The operator switches a 250 V breaker by this part, which sits on a steel lever that must be treated as live. Millimetres from the lever's pivot, handle upright.

- The lever's bridge is flat on top at height 42.5, 18.7 long and 29.6 wide, 1.5 thick, with two 3.1 holes at ±4.2 along its length.
- It swings 14° toward ON and 14° toward OFF, plus 1.5° to reset.
- It comes out through a slot 34.2 long and 11.8 wide in a curved cover, of radius 45.5 inside and 48 outside about the pivot.
- The slot must stay closed to fingers (IP20) at ON and OFF.
- Inside, a wall stands 35.5 from the pivot on the ON side. The passage there is 17.9 wide.
- Up to 60 N at the grip's end, which may stand at most 71 from the pivot.
- 50,000 a year, flame-retardant.

Grip, slot cover and insulation are one injection moulding in flame-retardant, glass-filled polyamide.

A curved apron, 3 mm thick with an outer radius of 45 mm, runs 0.5 mm under the cover. It reaches 29 mm to the OFF side and 27.2 mm to the ON side, so it still closes the slot at ON and at OFF. On the ON side a longer apron would soon meet the inner wall: about 0.6 mm is left.

Over the bridge the apron widens to a cap of 26 × 31 mm, which covers the whole of the live bridge.

The grip is 7 × 11 mm at its root and cored from below, so its walls are about 2.1 mm and cool evenly. With 60 N at its end, 14 mm above the apron, its root bears about 10 N/mm².

Two 3 mm pegs pass through the bridge and are heat-staked below it. This needs no screws, which would bring metal near the fingers.

The part in build123d (millimetres):

```python
"""Handle. About the lever's pivot, grip along +Z. The apron closes the cover's slot, its cap insulates the lever's bridge."""

from build123d import *

def turn(point, angle):
    return Vector(point).rotate(Axis.Z, angle)


DRAFT = 0.6
LEVER_AT = Vector(-7, 54)
CRADLE_AT = Vector(6.5, 59.5)
THROW = 14
PLATE_T = 1.5
BRIDGE_TOP = 42.5
TENON_D = 3
SHAFT_D = 4.8
STAKE_D = 4.2
STAKE_H = 0.9
BRIDGE_L = 2 * turn(CRADLE_AT - LEVER_AT, THROW).X - SHAFT_D  # the lever's front edge meets the cradle's shaft at ON
APRON_R, APRON_T, APRON_W, APRON_ENDS, CAP, GRIP, GRIP_R, PEG_X = 42, 3, 15.6, (-29, 27.2), (26, 31), (7, 11), 59, 4.2
ON_FLOOR = (Align.CENTER, Align.CENTER, Align.MIN)
HANGING = (Align.CENTER, Align.CENTER, Align.MAX)


def drafted(sketch, start, end, taper=DRAFT):
    """A sketch drawn from one level to another, narrowing on the way."""
    level = Plane(origin=(0, 0, start), z_dir=(0, 0, end - start))
    prisms = [Solid.extrude(Pos(0, 0, start) * face, (0, 0, end - start)) for face in sketch.faces()]
    return Part([prism.draft([f for f in prism.faces() if abs(f.normal_at().Z) < 0.5], level, taper) for prism in prisms])


def rectangles(size, radius, *places):
    with BuildSketch() as faces:
        with Locations(*places or [(0, 0)]):
            RectangleRounded(*size, radius)
    return faces.sketch


def grip_core():
    with BuildPart() as core:
        add(drafted(rectangles((GRIP[0] - 4.2, GRIP[1] - 4.2), 1.2), BRIDGE_TOP, GRIP_R - 2.2, taper=2))
        fillet(core.edges().group_by(Axis.Z)[-1], 0.5)
    return core.part


TENON, STAKE = (TENON_D, PLATE_T), (STAKE_D, STAKE_H)


def make_pin(steps, start=None):
    """A stepped pin, centred on the origin unless its start is given."""
    z = -sum(length for _, length in steps) / 2 if start is None else start
    with BuildPart() as pin:
        for diameter, length in steps:
            with Locations((0, 0, z)):
                Cylinder(diameter / 2, length, align=ON_FLOOR)
            z += length
    return pin.part


staked = True

with BuildPart() as handle:
    with BuildSketch(Plane.XZ):
        Circle(APRON_R + APRON_T)
        Circle(APRON_R, mode=Mode.SUBTRACT)
    extrude(amount=CAP[1], both=True)
    with BuildSketch(mode=Mode.PRIVATE) as plan:
        with Locations((sum(APRON_ENDS) / 2, 0)):
            Rectangle(APRON_ENDS[1] - APRON_ENDS[0], APRON_W)
        Rectangle(*CAP)
        fillet(plan.vertices(), 1)
    add(drafted(plan.sketch, 20, GRIP_R), mode=Mode.INTERSECT)
    add(drafted(rectangles(GRIP, 1.5), BRIDGE_TOP + 1, GRIP_R, taper=2))
    root = handle.faces().filter_by(lambda face: face.inner_wires())[0].inner_wires()[0]
    fillet(root.edges() + handle.edges().group_by(Axis.Z)[-1], 0.8)
    with Locations((0, 0, BRIDGE_TOP)):
        Box(BRIDGE_L + 0.4, 2 * CAP[1], 5, align=HANGING, mode=Mode.SUBTRACT)
    add(grip_core(), mode=Mode.SUBTRACT)
    with Locations((PEG_X, 0, BRIDGE_TOP), (-PEG_X, 0, BRIDGE_TOP)):
        peg = [STAKE, TENON] if staked else [(TENON_D, PLATE_T + STAKE_H * (STAKE_D / TENON_D) ** 2)]
        add(make_pin(peg, -sum(length for _, length in peg)))

result = handle.part
```
